The right leg of a 240 g toy robot hangs on two links and holds a gear case; this is its inner half, 100,000 a year, with x out to the right from the robot's middle, y back and z up from the floor. The links' 5 mm journals fill x 3 to 12.6 at y ±8, z 16.5, swing 8 degrees and end in 6.5 mm screw heads, while the gear case has a 4.4 mm socket up to x 20 at y 9.5, z 6.9, where a 2 mm tapping screw enters this half, and a 3.9 mm one from x 20.7 at y -19.6, z 23.1, where a screw runs on into the outer half, and an axle ending at x 14, y -8.5, z 9. The roofless outer half meets it on x = 17.5, shoe screws pass at y -27.3 and 27, z 7.5, leaving x 16.2 to 17.5 for the leg, two 0.8 mm wires rise at x 24, y -5.5, and the torso slants up at 26 degrees from x 5, z 23.

This half carries the leg, so the bearings come first. Two bosses with 5.1 mm bores run from x 3.1 to 12.4. Over 9.3 mm, 0.1 mm of play lets the leg tilt by only about 0.6 degrees, and the screw heads still turn freely 0.2 mm beyond the bosses. The bores taper with the journals, so the play stays even. I mould it in ABS with a 1.4 mm wall, drawn along x.

A 4.3 mm and a 3.8 mm spigot fit the gear case's sockets and place it before its screws go in. A post ends 0.15 mm short of the axle, so the axle can't creep inwards.

The roof reaches across the outer half, so no seam crosses the top. It slants at 24.8 degrees, and the gap to the torso grows from 0.7 to about 1.3 mm. A notch, open outwards, lets the wires be laid in from the side. Lugs 1.3 mm thick hang into the shoe, on its screws.

The model, in CadQuery:

```python
"""Leg inner right. Here x runs to the robot's left, so the part lies at negative x: it is drawn as the left leg's half, then mirrored."""

import math
import cadquery as cq

DRAFT, BORE_DRAFT = 0.75, 0.55
SKIN_DRAFT = math.tan(math.radians(0.9))
LEG_WALL = 1.4
FIT = 0.1  # the gap between the roof and the outer half's wall, and at other fits
PILOT_D = 1.6
CLEAR_D = 2.3
BOSS_D, WELL_D, WELL_WALL, WELL_FLOOR = 4.4, 4.3, 1.1, 1.4
TUBE_D = WELL_D + 2 * WELL_WALL
LAP_H, LAP_LIP, LAP_PLAY = 0.7, 0.8, 0.06  # at a seam, the inner part of one wall laps behind the lip of the other
FAR = 90  # beyond every shell

FOOT_X = 17.5  # seam of leg and shoe, and the track of the wheels
LEG = tuple((*row, FOOT_X) for row in (
    (1.3, 14.5, 20.5, -6, 6, 3, 3), (1.3, 8, 27, -24, 24, 4, 4), (1.3, 4, 31.5, -32.5, 30, 4, 4), (4, 2.5, 33.2, -33.8, 32, 4, 4), (10, 2.7, 33.2, -33.3, 32, 4, 4),
    (13, 3, 33.2, -31, 30.5, 4, 4), (13.3, 3.3, 33, -25.5, 27.5, 4, 4), (17, 3.5, 33, -28.6, 27, 4, 4), (22, 4, 32.3, -25.5, 26, 4, 3.6),
    (28, 4.5, 31, -22.5, 23, 4, 3.2), (33, 5, 29.8, -19.5, 20, 4, 3), (38, 5, 28.5, -16, 16, 4, 3)))
CROTCH_Z, CROTCH_HALF = 23, 5
HIP_GAP, LEG_SLANT = 0.7, 24.8  # the gap opens to 1.3 at the outside, where the play of the links lifts the leg by 0.9 at most
SHOE_TOP, SHOE_SIDE_INNER, SHOE_DIP, SHOE_RISE = 13.4, 4.9, 17, 23.5
SHOE_SCREWS, LEG_SCREW = [(-27.3, 7.5), (27, 7.5)], (-19.6, 23.1)
LUG_T, LUG_DEPTH, LUG_NEAR, LUG_FAR = 1.3, 7, 22, 24.5
WIRE_GAP = (24, -5.5, 5, 7)  # x, y, width, length of the motor leads' way over the hip
HIP_Z = 31.5
KNEE_Z = 16.5
LINK_Y = 8
LINK_X = 0.6
LINK_T = 2.4
JOURNAL_D = 5
JOURNAL_END = 12.6
KNEE_BOSS_D = 7.6
BEARING_PLAY = 0.1
RUN = 0.2
WHEEL_D = 18
AXLE = (-8.5, WHEEL_D / 2)
CASE_X = 21.8
CASE_WALL = 1.1
AXLE_X = 14
CASE_MOUNT = (9.5, 6.9)
MOUNT_SEAT = 20
LEG_SCREW_SEAT = CASE_X - CASE_WALL - WELL_FLOOR
SPIGOT_D = 3.8


def solids(*shapes):
    """Several solids on one workplane, to be joined or cut together."""
    return cq.Workplane().newObject(shapes)


def rect(u, v, w, h, r=0):
    return span(u - w / 2, u + w / 2, v - h / 2, v + h / 2, r)


def span(u0, u1, v0, v1, r=0):
    (u0, u1), (v0, v1) = sorted((u0, u1)), sorted((v0, v1))
    return [(u0, v0, r), (u1, v0, r), (u1, v1, r), (u0, v1, r)]


def flipped(corners, s=-1):
    return [(s * u, v, r) for u, v, r in corners][::s]


def outline(h, corners, grow=0):
    """A closed wire at x = h through corners (y, z, radius), which run anticlockwise, grown all round."""
    runs = []
    for k, (u, v, r) in enumerate(corners):
        p = cq.Vector(u, v)
        a = (p - cq.Vector(*corners[k - 1][:2])).normalized()
        b = (cq.Vector(*corners[(k + 1) % len(corners)][:2]) - p).normalized()
        turn = math.atan2(a.cross(b).z, a.dot(b))
        out = cq.Vector(a.y + b.y, -a.x - b.x).normalized()
        p = p + out * (grow / math.cos(turn / 2))
        r = max(r + math.copysign(1, turn) * grow, 0.2) if r else 0
        leg, bulge = r * abs(math.tan(turn / 2)), math.copysign(r / math.cos(turn / 2) - r, turn)
        runs.append([cq.Vector(h, q.x, q.y) for q in (p - a * leg, p - out * bulge, p + b * leg)])
    edges = []
    for run, after in zip(runs, runs[1:] + runs[:1]):
        if (run[0] - run[2]).Length > 1e-6:
            edges.append(cq.Edge.makeThreePointArc(*run))
        if (run[2] - after[0]).Length > 1e-6:
            edges.append(cq.Edge.makeLine(run[2], after[0]))
    return cq.Wire.assembleEdges(edges)


def pad(corners, root, tip, grow=0):
    """A drafted extrusion that has the sketch's size at its tip, and widens toward its root."""
    wider = abs(root - tip) * math.tan(math.radians(DRAFT))
    return cq.Solid.makeLoft([outline(root, corners, grow + wider), outline(tip, corners, grow)], True)


def block(corners, start, end):
    return cq.Solid.extrudeLinear(cq.Face.makeFromWires(outline(start, corners)), cq.Vector(end - start, 0, 0))


def narrowing(corners, root, tip):
    """A drafted extrusion that has the sketch's size at its root."""
    return pad(corners, root, tip, -abs(root - tip) * math.tan(math.radians(DRAFT)))


def post(at, d, root, tip, draft=DRAFT):
    """A round boss or core pin, d across at its tip."""
    base, way, high = cq.Vector(root, *at), cq.Vector(tip - root, 0, 0), abs(tip - root)
    if not draft:
        return cq.Solid.makeCylinder(d / 2, high, base, way)
    return cq.Solid.makeCone(d / 2 + high * math.tan(math.radians(draft)), d / 2, high, base, way)


def hole(at, d, start, end):
    return post(at, d, start, end, 0)


def pilot(at, mouth, end):
    """A deep hole for a tapping screw: it cores the boss out, and has its size where the thread grips."""
    return post(at, PILOT_D - 2 * (abs(end - mouth) - 3) * math.tan(math.radians(BORE_DRAFT)), mouth, end, BORE_DRAFT)


def blend(rows, t):
    """The row at t, 0 to 1, on the cubic B-spline that the rows steer."""
    spans = len(rows) - 3
    knots, k = [0] * 3 + list(range(spans + 1)) + [spans] * 3, min(int(t * spans), spans - 1)
    row = list(rows[k:k + 4])
    for level in (1, 2, 3):
        for j in range(3, level - 1, -1):
            f = (t * spans - knots[j + k]) / (knots[j + k + 4 - level] - knots[j + k])
            row[j] = [(1 - f) * p + f * q for p, q in zip(row[j - 1], row[j])]
    return row[3]


def on_skin(side, t, angle):
    """A point of the half on that side of the seam; the skin leans in from the seam all round, for draft."""
    z, x0, x1, y0, y1, low, high, seam = blend(LEG, t)
    n, c, s = (low, high)[side > 0], math.cos(angle), math.sin(angle)
    reach = (abs(c) ** n + max(s, 0) ** n) ** (-1 / n)
    depth = abs((x0, x1)[side > 0] - seam) * reach * s
    widest, middle = max(r[4] - r[3] for r in LEG) / 2, (LEG[0][0] + LEG[-1][0]) / 2
    across = (y0 + y1) / 2 + (y1 - y0) / 2 * reach * c * (1 - SKIN_DRAFT * depth / widest)
    return cq.Vector(seam + side * depth, across, z - SKIN_DRAFT * depth * (z - middle) / (LEG[-1][0] - middle))


def stations(side, fine=300):
    """Where the sections lie: at even steps along the skin, since a loft through uneven ones bulges."""
    rings = [[on_skin(side, i / fine, math.pi * k / 4) for k in range(5)] for i in range(fine + 1)]
    run = [0]
    for a, b in zip(rings, rings[1:]):
        run.append(run[-1] + sum((q - p).Length for p, q in zip(a, b)))
    steps = 4 * (len(LEG) - 2)
    marks = [0]
    for k in range(1, steps):
        s = run[-1] * k / steps
        i = sum(r <= s for r in run) - 1
        marks.append((i + (s - run[i]) / (run[i + 1] - run[i])) / fine)
    return [*marks, 1]


def skin(side, inset=0):
    """One half of a shell's outer body, or of the body that lies inset under it, lofted up z. It runs a little past the seam."""
    past, small, sections = 0.18, 1e-4, []
    angles = [-past, *(math.pi * k / 20 for k in range(21)), math.pi + past]
    for t in stations(side):
        points = []
        for a in angles:
            up = on_skin(side, min(t + small, 1), a) - on_skin(side, max(t - small, 0), a)
            along = on_skin(side, t, a + small) - on_skin(side, t, a - small)
            points.append(on_skin(side, t, a) + along.cross(up).normalized() * (inset * side))
        if t in (0, 1):
            points = [cq.Vector(p.x, p.y, points[1].z) for p in points]
        sections.append(cq.Wire.assembleEdges([cq.Edge.makeSpline(points, parameters=angles), cq.Edge.makeLine(points[-1], points[0])]))
    return cq.Solid.makeLoft(sections)


def beside(at, side):
    """All that lies on one side of a seam."""
    return block(span(-FAR, FAR, -FAR, 2 * FAR), at, at + side * FAR)


def seam_face(inset):
    """The section at the seam of the body that lies inset under the skin."""
    plane = cq.Face.makeFromWires(outline(FOOT_X, span(-FAR, FAR, -FAR, 2 * FAR)))
    return skin(-1, inset).intersect(plane).Faces()[0]


def under_hip(drop):
    """All that lies more than drop under the slanting top of the left leg."""
    slant = math.radians(LEG_SLANT)

    def top(x):
        return (x, CROTCH_Z - HIP_GAP + (x - CROTCH_HALF) * math.tan(slant) - drop / math.cos(slant))

    return (
        cq.Workplane("XZ", origin=(0, FAR, 0))
        .polyline([(-10, -FAR), (FAR, -FAR), top(FAR), top(-10)])
        .close()
        .extrude(2 * FAR)
    )


def above_shoe():
    """The leg's share of the skin: it dips into the shoe at the sides."""
    edge = [(SHOE_DIP, SHOE_SIDE_INNER, 3), (SHOE_RISE, SHOE_TOP, 2), (45, SHOE_TOP, 0), (45, 50, 0)]
    return narrowing(edge + flipped(edge), FOOT_X + 1, FOOT_X - 22)


def shoe_lugs():
    """Two deep ribs hang from the leg into the shoe, each with an eye on one of the shoe's screws."""
    lugs, near, r = [], LUG_NEAR, BOSS_D / 2
    boss = TUBE_D / 2 + 0.25
    for y, z in SHOE_SCREWS:
        s, y = (1 if y > 0 else -1), abs(y)
        eye = [(y - r - 0.7, z - r, r), (y + r, z - r, r), (y + r, z + r + 0.6, 1.6), (LUG_FAR - 0.3, SHOE_TOP - 1.5, 0), (near + 0.3, SHOE_TOP - 1.5, 0), (near + 0.3, z + 0.6, 0)]
        rib = [(near, z, 0), (y - boss, z, 0), (y - boss, z + boss - 0.6, 0), (LUG_FAR, SHOE_TOP - 1.7, 0), (LUG_FAR, SHOE_TOP + 0.6, 0), (near, SHOE_TOP + 0.6, 0)]
        lugs += [block(flipped(eye, s), FOOT_X, FOOT_X - LUG_T), narrowing(flipped(rib, s), FOOT_X, FOOT_X - LUG_DEPTH)]
    return lugs


def lug_shelves():
    return [pad(span(s * (LUG_NEAR - 0.1), s * 35, SHOE_TOP - 4, SHOE_TOP + 1.3), FOOT_X - 20, FOOT_X) for s in (1, -1)]


def knee_bores():
    return [post((s * LINK_Y, KNEE_Z), JOURNAL_D + BEARING_PLAY, 0, JOURNAL_END - RUN, BORE_DRAFT) for s in (1, -1)]


def leg_boss(d, root, tip):
    """It is joined to the shin."""
    (y, z), r = LEG_SCREW, d / 2
    return pad(span(-30, y + r, z - r, z + r, r - 0.1), root, tip)


def leg_lap():
    """The tongues that enter the rebates of the outer half."""
    ring = cq.Face.makeFromWires(seam_face(LAP_LIP + LAP_PLAY).outerWire(), [seam_face(LEG_WALL - 0.04).outerWire()])
    tongues = []
    for s, top in ((1, 26), (-1, 19.5)):
        zone = cq.Face.makeFromWires(outline(FOOT_X, span(s * 20, s * 30, SHOE_TOP + 2, top)))
        for strip in ring.intersect(zone).Faces():
            tongues.append(cq.Solid.extrudeLinear(strip.translate(cq.Vector(-0.2, 0, 0)), cq.Vector(LAP_H + 0.2, 0, 0)))
    return tongues


def make_leg_inner_left():
    ear = CASE_X - CASE_WALL
    room = (
        cq.Workplane(obj=skin(-1, LEG_WALL))
        .intersect(under_hip(LEG_WALL))
        .cut(solids(*lug_shelves()))
        .cut(solids(*[post((s * LINK_Y, KNEE_Z), KNEE_BOSS_D, 0, JOURNAL_END - RUN) for s in (1, -1)]))
        .cut(solids(
            post(CASE_MOUNT, BOSS_D, 0, FOOT_X + 1, BORE_DRAFT),
            post(AXLE, 3, 0, AXLE_X - 0.15),
            leg_boss(TUBE_D, 0, FOOT_X + 1),
        ))
    )

    # it reaches over the outer half
    x, y, w, length = WIRE_GAP
    roof = (
        cq.Workplane(obj=skin(1, LEG_WALL + FIT))
        .intersect(under_hip(0))
        .cut(solids(under_hip(LEG_WALL).val(), beside(FOOT_X, -1)))
        .cut(solids(block(rect(y, HIP_Z, length, 20), x - w / 2, FAR)))
    )

    return (
        cq.Workplane(obj=skin(-1))
        .intersect(solids(above_shoe()))
        .intersect(under_hip(0))
        .cut(solids(beside(FOOT_X, 1)))
        .cut(room)
        .union(roof)
        .union(solids(*leg_lap()))
        .union(solids(*shoe_lugs(), hole(CASE_MOUNT, BOSS_D - 0.1, FOOT_X - 1, MOUNT_SEAT)))
        .union(solids(hole(LEG_SCREW, WELL_D + 1.3, FOOT_X - 1, ear), hole(LEG_SCREW, SPIGOT_D, ear, CASE_X - FIT)))
        .union(solids(*[hole((s * LINK_Y, KNEE_Z), KNEE_BOSS_D - 0.6, LINK_X + LINK_T + FIT, 5) for s in (1, -1)]))
        .cut(solids(*knee_bores()))
        .cut(solids(*[hole(at, CLEAR_D, FOOT_X - 2, FOOT_X + 1) for at in SHOE_SCREWS]))
        .cut(solids(
            post(LEG_SCREW, WELL_D - 0.3, 0, LEG_SCREW_SEAT, BORE_DRAFT),
            hole(LEG_SCREW, CLEAR_D, FOOT_X, CASE_X),
            pilot(CASE_MOUNT, MOUNT_SEAT, 4.6),
        ))
    )


piece = make_leg_inner_left()

result = piece.mirror("YZ")
```
